- Back shell of a tap-off box hung on busbar trunking: IP55, 40 °C, insulating, flame-retardant; 20,000 a year.
- Datum (mm): casing front z 0; x along it, y up from its middle.
- Casing 108 high, sides free; must carry 39 N.
- Cover: edge z 74, x −168.5 to 162, y ±80; 3 mm hinge pins at x 168, z 94, through knuckles at y 44.2 to 60.9 and −44.2 to −60.9; M4 inserts at x −157, y ±70. Seal 3 wide, floor z 70.4.
- Plug nose 97 × 20.6 at x 134; its housing's screws at (104, −56), (104, 38.5), (152.5, ±30). Foam round the nose, 6 thick, squeezed to 3.6.
- Slides 25 × 6, moving 4.5 outward: x 75 top and bottom, x −119 top; keeper screws 17.5 either side, y ±67. The one at x −119, the steady bracket, has a head 68 wide in the top wall: y 77.3 to 79.5, up to z 23, with tongues up to z 28 at x −141 to −124 and −101 to −85.
- Lock sliders, Ø5 stem, Ø10 head: (75, ±68).
- Rail z 23, screws x ±58.5.
- Terminal bars z 24; three M6 nuts each, 17 apart toward −x, from (−99, 0) and (−105, 50); screws into the shell at (−149, 0), (−89, 50) and (−155, 50).
- Housing, keeper, rail and bar screws: 3.5 mm, thread-forming.
- Earth lead 16 mm², held on the floor along y 36.
- Two M50 glands below, x −111 and −39; nuts 69 over corners.

So many seats and guides in one insulating shell call for injection moulding, in flame-retardant PC-ABS with 3 mm walls and 1° draft.

Four ledges, 11 mm deep and 2.6 thick, straddle the casing. If one took all 39 N at its tip, 24 mm out, it would see 39 × 24 / 52 = 18 MPa.

The floor stands 12 mm off the casing, which leaves room for the slides behind it. Along the bottom, a well runs to 8 mm behind the casing's face, because the gland nuts would not fit above the floor. The gland holes are closed by 1.3 mm skins, scored to 0.4 so that they break out cleanly.

The hinge lugs continue as webs down the end wall, which stiffens them. The corner posts are cored from the back to avoid thick sections. Hexagonal pockets hold the M6 nuts, so the terminals tighten from the front. Each lock slider runs in a tower over an O-ring gland. A collar round the nose stops on the casing and sets the foam's squeeze.

The part in CadQuery (millimetres):

```python
"""Base."""

from math import cos, radians, sin, tan
import cadquery as cq

SEAM = 74
BACK = 12
LEFT, RIGHT, HALF = -168.5, 162, 80  # the cover's outline at the seam
WALL = 3
TUB_DRAFT = 1
SHELL = 2.5
RIM, RIM_TOP, RIM_FOOT, RIM_OUT = SEAM - 0.3, SEAM + 1, SEAM - 5, 2
TUB = -0.7  # the tub's outside, from the seam's outline
FLOOR = BACK + WALL
SCREWS = [(-157, 70), (-157, -70)]
POST, POST_TOP = (-166.4, -151, 64, 77.9), SEAM - 10
HINGE_X = 168
HINGE_Z = 94
LUG_R = 6.3
LUG_T = 2.6
LUGS = (68, 62.4, 42.7)
PIN_HOLE = 2.97
PAD_Y, PAD_Z, PAD_PITCH = 38, 98.3, 8.6
CORD = 3
COVER_SEAT = SEAM - 3.6
NOSE_LEDGE = 3.6
RAIL_Z = 23
RAIL_T = 1
RAIL_SCREW, RAIL_EARTH = 58.5, -83
FLANGE_Y, FLANGE = 67.5, [(-166, 56), (-172, 55.5), (-177, 47), (-174, 47), (-170.6, 53), (-166, 53)]
FOOT_Y = 49
GLANDS, GLAND_Z, GLAND_HOLE, SKIN, SCORE = (-111, -39), 32, 50.5, 1.3, 0.4  # gland hole M50; the skin breaks along its score
WELL, WELL_Z = (-150, 0, -HALF - TUB, -55), -8  # room to turn the glands' nuts, 69 over the corners
CASING = 54.3
LEDGES, LEDGE_Z = (-165, 120), -12  # they straddle the casing and carry the box
CLAMP_X = 75
CLAMP_W = 25
CLAMP_T = 6
CLAMP_LIFT = 4.5
CLAMP_PLAY = 0.15  # of a slide, towards the floor and towards its keeper
CLAMP_Z = BACK - CLAMP_PLAY
DETENT_Y = 60.7
DETENT = 1
STOP_X, STOP_Y = -8.5, 74
KEEPER_Z = CLAMP_Z - CLAMP_T - CLAMP_PLAY
KEEPER_FIX = [(-17.5, 67), (17.5, 67)]
GUIDE_T, GUIDE_TOP = 3.2, 81.5
BRACKET_X = -119
BRACKET_W = 68
BRACKET_Y = 77.3
BRACKET_Z = (23, 28)
TONGUES = [(-22, -5), (18, 34)]
LATCHES = [(CLAMP_X, 1), (CLAMP_X, -1), (BRACKET_X, 1)]  # place and side
KEEPER_SCREWS = [(x + dx, side * y) for x, side in LATCHES for dx, y in KEEPER_FIX]
LOCK_Y = 68
LOCK_D = 5
LOCK_STEM = 10
LOCK_TOP = 67
LOCKS = [(CLAMP_X, LOCK_Y), (CLAMP_X, -LOCK_Y)]
LOCK_BOSS = FLOOR + 3
LOCK_CORD = 2
LOCK_GLAND = 2.6
NOSE = (123.7, 144.3, -48.5, 48.5)
HOUSING_SCREWS = [(104, -56), (104, 38.5), (152.5, -30), (152.5, 30)]
PILOT = 2.9
BOSS = 7.5
LEAD_CLIPS, LEAD_Y = (45, -15, -65), 36  # holds of the earth lead
BARS = [(RAIL_EARTH, 0), (-89, 50)]
BAR_Z = RAIL_Z + RAIL_T
BAR_FIX = (0, -66)
BAR_WAYS = (-16, -33, -50)
NUT_H = 5.2
WAYS = [(x + dx, y) for x, y in BARS for dx in BAR_WAYS]
BAR_SCREWS = [(x + dx, y) for x, y in BARS for dx in BAR_FIX][1:]


def drawn(plan, z0, z1, draft=0.0):
    """A plan at z0, drawn up or down to z1 and narrowing by its draft."""
    body = plan.extrude(abs(z1 - z0), taper=draft)
    if z1 < z0:
        body = body.mirror("XY")
    return body.translate((0, 0, z0))


def pad(x0, x1, y0, y1, z0, z1, draft=0.0, r=0.0):
    """A rectangle at z0, drawn to z1 and narrowing by its draft."""
    plan = cq.Sketch().rect(abs(x1 - x0), abs(y1 - y0))
    if r:
        plan = plan.vertices().fillet(r)
    body = drawn(cq.Workplane("XY").placeSketch(plan), z0, z1, draft)
    return body.translate(((x0 + x1) / 2, (y0 + y1) / 2, 0))


def pegs(points, d, z0, z1, draft=0.0):
    """Round bosses or holes, d across at z0."""
    return drawn(cq.Workplane("XY").pushPoints(points).circle(d / 2), z0, z1, draft)


def prism(points, half):
    """A section in XZ, drawn to both sides."""
    return cq.Workplane("XZ").polyline(points).close().extrude(half, both=True)


def grown(box, by):
    return box[0] - by, box[1] + by, box[2] - by, box[3] + by


def seam(by):
    return grown((LEFT, RIGHT, -HALF, HALF), by)


def ring(box, width, r, z0, z1):
    """A frame inside the box, with outside corners of radius r."""
    return pad(*box, z0, z1, r=r).cut(pad(*grown(box, -width), z0, z1, r=max(r - width, 0)))


def dots(points, z):
    # caps of a sphere, from 30 degrees up
    return (
        cq.Workplane("XY", origin=(0, 0, z - 0.5 - 2.4 * sin(radians(30))))
        .pushPoints(points)
        .sphere(2.4, angle1=30, angle2=90)
    )


def bottom_wall(z):
    return -HALF - TUB + (RIM - z) * tan(radians(TUB_DRAFT))


def flange(section):
    tip = section[2][0]
    outline = (
        cq.Workplane("XY")
        .polyline([(-160, -FLANGE_Y), (-160, FLANGE_Y), (tip, FLANGE_Y - 0.4), (tip, 0.4 - FLANGE_Y)])
        .close()
        .extrude(SEAM)
        .edges("|Z")
        .edges("<X")
        .fillet(5)
    )
    return prism(section, FLANGE_Y).intersect(outline)


def tub(inset):
    body = pad(*seam(TUB - inset), RIM, BACK + inset, TUB_DRAFT, 4.5 - inset)
    return body.union(pad(*grown(WELL, -inset), RIM, WELL_Z + inset, TUB_DRAFT, 4.5 - inset))


def make_base():
    outside, room = tub(0), tub(WALL)
    base = outside.union(pad(*seam(RIM_OUT), RIM_TOP, RIM_FOOT, 0.6, 4.5))

    # hinge block: six lugs and the dotted pad between them
    for y in [side * y for y in LUGS for side in (1, -1)]:
        lug = (RIGHT + 0.7, HINGE_X + LUG_R + 0.2, y - LUG_T / 2 - 0.1, y + LUG_T / 2 + 0.1)
        base = base.union(pad(*lug, RIM_TOP, HINGE_Z + LUG_R, 0.5).faces(">Z").edges("|Y").fillet(5))
        # its web runs down the end wall
        root = RIGHT - WALL
        web = pad(root, *lug[1:], RIM_TOP, BACK, 0.5)
        base = base.union(
            web.intersect(prism([(root, RIM_TOP), (lug[1], RIM_TOP), (lug[1], RIM_FOOT), (root, BACK)], HALF))
        )
    base = base.union(
        pad(RIGHT + 0.7, HINGE_X + 5.5, -PAD_Y, PAD_Y, RIM_TOP, PAD_Z, 0.6)
        .cut(pad(RIGHT + 3, HINGE_X + 9, -PAD_Y - 2, PAD_Y + 2, RIM_TOP, PAD_Z - SHELL, 0.8))
    )
    base = base.union(dots([(HINGE_X, PAD_PITCH * k) for k in range(-4, 5)], PAD_Z))
    for side in (1, -1):
        base = base.cut(
            cq.Workplane("XZ", origin=(HINGE_X, side * 55, HINGE_Z)).circle(PIN_HOLE / 2).extrude(15, both=True)
        )

    # rim, and its seal groove
    base = base.cut(pad(*seam(0.7), RIM, RIM_TOP + 1, r=3.2))
    base = base.cut(ring(seam(0.7), CORD + 0.2, 3.2, COVER_SEAT, RIM))
    base = base.cut(room)

    # corner posts, cored from the back, and the bosses for the inserts on them
    for side in (1, -1):
        x0, x1, y0, y1 = POST
        base = base.union(pad(x0, x1, side * y0, side * y1, FLOOR - 1, POST_TOP, 0.5, 3))
        base = base.cut(
            pad(x0 + 2.5, x1 - 2.2, side * (y0 + 2.2), side * (y1 - 2.5), BACK - 1, POST_TOP - SHELL, 0.5, 1)
        )
    base = base.union(pegs(SCREWS, 10, POST_TOP, SEAM, 0.5))
    base = base.cut(pegs(SCREWS, 5, SEAM, POST_TOP))

    # flange, feet, ledges, knock-outs
    base = base.union(flange(FLANGE))
    for side in (1, -1):
        base = base.union(pad(LEFT + 2, LEFT + 18, side * FOOT_Y - 1.5, side * FOOT_Y + 1.5, BACK + 0.5, 0, 1))
        for x in LEDGES:
            ledge = pad(x - 1.3, x + 1.3, side * CASING, side * (CASING + 11), BACK, LEDGE_Z, 0.5)
            base = base.union(ledge.faces("<Z").edges("|X").chamfer(3))
    for x in GLANDS:
        wall = cq.Plane(
            origin=(x, bottom_wall(GLAND_Z), GLAND_Z),
            xDir=(1, 0, 0),
            normal=(0, -sin(radians(TUB_DRAFT)), cos(radians(TUB_DRAFT))),
        )
        r, skin, score = GLAND_HOLE / 2, WALL - SKIN, WALL - SCORE
        base = base.cut(
            cq.Workplane(wall)
            .polyline([(0, 0), (r, 0), (r, score), (r - 0.3, score), (r - 1.2, skin), (0, skin)])
            .close()
            .revolve(360, (0, 0), (0, 1))
        )
    for x in LEAD_CLIPS:  # prongs that grip the earth lead
        for way in (1, -1):
            base = base.union(pad(x - 3, x + 3, LEAD_Y + way * 3.4, LEAD_Y + way * 5.4, FLOOR, FLOOR + 8, 0.6))

    # rail seats and the two spare bosses
    seats = [(-RAIL_SCREW, 0), (RAIL_SCREW, 0), (0, -23), (0, 23)]
    base = base.union(pegs(seats, BOSS, FLOOR, RAIL_Z, 1))
    for x, y in seats:
        reach = 12 if x else 7
        base = base.union(pad(x - 0.9, x + 0.9, y - reach, y + reach, FLOOR, RAIL_Z if x else RAIL_Z - 3, 1))
    base = base.cut(pegs(seats, PILOT, RAIL_Z, FLOOR - 1))

    # seats of the bars, with their nut traps
    base = base.union(pegs(BAR_SCREWS, BOSS, FLOOR, BAR_Z, 1))
    base = base.cut(pegs(BAR_SCREWS, PILOT, BAR_Z, FLOOR))
    base = base.union(pegs(WAYS, 15.2, FLOOR, BAR_Z, 0.6))
    nuts = cq.Workplane("XY").pushPoints(WAYS).polygon(6, 2 * 5.2 / cos(radians(30)))
    base = base.cut(drawn(nuts, BAR_Z, BAR_Z - NUT_H - 0.1, 0.6))
    base = base.cut(pegs(WAYS, 7.5, BAR_Z, FLOOR - 0.5, 0.6))

    # collar round the plug nose, with a ledge for its seal
    base = base.union(pad(*grown(NOSE, 4.8), BACK, NOSE_LEDGE, 0.5, 4.8))
    base = base.union(pad(*grown(NOSE, 1.6), NOSE_LEDGE, 0, 0.6, 1.6))
    base = base.cut(pad(*grown(NOSE, 0.25), FLOOR, 0, 0.5))
    base = base.union(pegs(HOUSING_SCREWS, BOSS, BACK, NOSE_LEDGE, 1))
    base = base.cut(pegs(HOUSING_SCREWS, PILOT, FLOOR, NOSE_LEDGE + 1.3))

    # seat of the steady bracket
    for (x0, x1), z in (
        ((-BRACKET_W / 2, BRACKET_W / 2), BRACKET_Z[0]),
        *[(tongue, BRACKET_Z[1]) for tongue in TONGUES],
    ):
        base = base.cut(
            pad(BRACKET_X + x0 - 0.4, BRACKET_X + x1 + 0.4, BRACKET_Y - 0.3, HALF + 2, BACK - 1, z + 0.3, 0.6)
        )

    # guides of the three slides, each with a stop and with two notches for the detent
    for x, side in LATCHES:
        inner, top = CLAMP_W / 2 + 0.2, GUIDE_TOP if x == CLAMP_X else BRACKET_Y - 0.4
        for way in (1, -1):
            base = base.union(
                pad(
                    x + way * inner, x + way * (inner + GUIDE_T),
                    side * (CASING + 0.5), side * top,
                    BACK, KEEPER_Z, 1, 0.8,
                )
            )
        base = base.union(
            pad(
                x + side * STOP_X - 1.2, x + side * STOP_X + 1.2,
                side * (STOP_Y - 5), side * STOP_Y,
                BACK, KEEPER_Z + 0.3, 0.6,
            )
        )
    base = base.union(pegs(KEEPER_SCREWS, BOSS, BACK, KEEPER_Z, 1))
    base = base.union(pegs(KEEPER_SCREWS, BOSS, FLOOR, FLOOR + 3.5, 1))
    base = base.cut(pegs(KEEPER_SCREWS, PILOT, KEEPER_Z, KEEPER_Z + 11))
    notches = [
        (x + side * (CLAMP_W / 2 + 0.15), side * (DETENT_Y + lift))
        for x, side in LATCHES
        for lift in (0, CLAMP_LIFT)
    ]
    base = base.cut(
        drawn(cq.Workplane("XY").pushPoints(notches).polygon(4, 2 * (DETENT + 0.45)), KEEPER_Z, BACK, 1)
    )

    # towers that guide the interlock sliders, each over a gland for a greased O-ring
    towers = pegs(LOCKS, LOCK_STEM + 5.2, FLOOR, LOCK_TOP - 2, 0.5)
    for x, y in LOCKS:
        towers = towers.union(pad(x - 6.8, x + 6.8, y, y / LOCK_Y * (HALF - 3), FLOOR, LOCK_TOP - 2, 0.5))
        towers = towers.cut(pad(x - 4.6, x + 4.6, y, y / LOCK_Y * HALF, LOCK_TOP, LOCK_BOSS, 0.5))
    towers = towers.cut(pegs(LOCKS, LOCK_STEM + 1.2, LOCK_TOP - 2, LOCK_BOSS, 0.5))
    base = base.union(towers)
    base = base.cut(pegs(LOCKS, LOCK_D + 1.7 * LOCK_CORD, LOCK_BOSS, LOCK_BOSS - LOCK_GLAND))
    base = base.cut(pegs(LOCKS, LOCK_D + 0.4, LOCK_BOSS, BACK))
    return base


result = make_base()
```
